In a drone's outrunner motor, this part links the spinning magnet ring, the shaft and the propeller. Depths count down from the face on which the propeller sits.

- Propeller hub: 30 mm across, held by two M3 screws 18 apart that reach 6.1 deep.
- Shaft: 7.99 mm, to be pressed in; its 9.95 head stands above the seat.
- Magnet ring: steel, 58 outside and 55.4 inside, its top edge at 8. The magnets on its inside have their tops at 10.5.
- Below lie fixed coils, their tops at 8.5, between radii 15.5 and 23.5, and a bearing post 20 across, its top at 9.5.
- A preload spring, 10.4 across, pushes up at 7.5 round the shaft.

It turns at 5,100 rpm, passes 60 N of lift and up to 2 N m, and must let the coils' heat out. 1,200 a year are needed.

Runout would shake the whole arm, so the spigot for the magnet ring and the 7.97 shaft bore are turned in one chucking. The material is 6061-T6: light, non-magnetic and a good conductor of heat.

The spigot, 55.36 across and 2 mm deep, centres the ring, and a shoulder sets its height. Adhesive there sees little: 2 N m at a radius of 27.7 mm is 72 N.

The roof is 2.5 mm thick and clears the coils by 5 mm. In the middle a 24 mm hub hangs lower, so the two M3 threads are 6.5 long and the screws stay inside. A 10.4 mm nose meets the spring and lengthens the press fit to 7.5 mm.

Eight 9 mm vents lie between the propeller's seat and the rim, with webs of 6.7 mm between them. The mill cuts vents and threads after turning.

CAD program (OpenSCAD, mm):

```openscad
// Motor bell; z points up, and the propeller's seat lies at z = 43.

$fn = 192;

STEM_TOP = 33.5;
BEARING = [8, 16, 5];
FLUX_BORE = 55.4;
BELL_D = 58;
BELL_LOW = 33;
BELL_RIM = 35;
BELL_TOP = 42;
BELL_ROOF = 39.5;
BELL_EDGE = 2.5;
PROP_SEAT = 43;
BELL_WELL = 52;
BELL_HUB = 24;
BELL_HUB_LOW = 36.5;
BELL_NOSE = 10.4;
BELL_SEAT_D = 30;
BELL_VENTS = 8;
BELL_VENT_D = 9;
BELL_VENT_PCD = 41;
SHAFT_D = BEARING[0] - 0.01;
SHAFT_PRESS = 0.02;
WAVE_T = 2;  // the wave spring that preloads the bearings: 15 to 25 N over the tolerances of the stack
BELL_FOOT = STEM_TOP + WAVE_T;
PROP_PCD = 18;

bore = (SHAFT_D - SHAFT_PRESS) / 2;
spigot = (FLUX_BORE - 0.04) / 2;
rim = BELL_D / 2;
eps = 0.01;

// A body of revolution about z through the points (radius, height).
module turned(profile) {
    rotate_extrude() polygon(profile);
}

difference() {
    turned([
        [bore, BELL_FOOT],
        [BELL_NOSE / 2, BELL_FOOT],
        [BELL_NOSE / 2, BELL_HUB_LOW],
        [BELL_HUB / 2, BELL_HUB_LOW],
        [BELL_HUB / 2, BELL_ROOF],
        [BELL_WELL / 2, BELL_ROOF],
        [BELL_WELL / 2, BELL_LOW],
        [spigot - 0.3, BELL_LOW],
        [spigot, BELL_LOW + 0.3],
        [spigot, BELL_RIM],
        [rim, BELL_RIM],
        [rim, BELL_TOP - BELL_EDGE],
        [rim - BELL_EDGE, BELL_TOP],
        [BELL_SEAT_D / 2, BELL_TOP],
        [BELL_SEAT_D / 2, PROP_SEAT],
        [bore, PROP_SEAT]
    ]);

    // vents
    for (i = [0 : BELL_VENTS - 1])
        rotate([0, 0, 360 / BELL_VENTS * (i + 0.5)])
            translate([BELL_VENT_PCD / 2, 0, 0])
                cylinder(d = BELL_VENT_D, h = PROP_SEAT + eps);

    // propeller screws
    for (side = [1, -1])
        translate([side * PROP_PCD / 2, 0, 0])
            cylinder(r = 1.5, h = PROP_SEAT + eps);
}
```
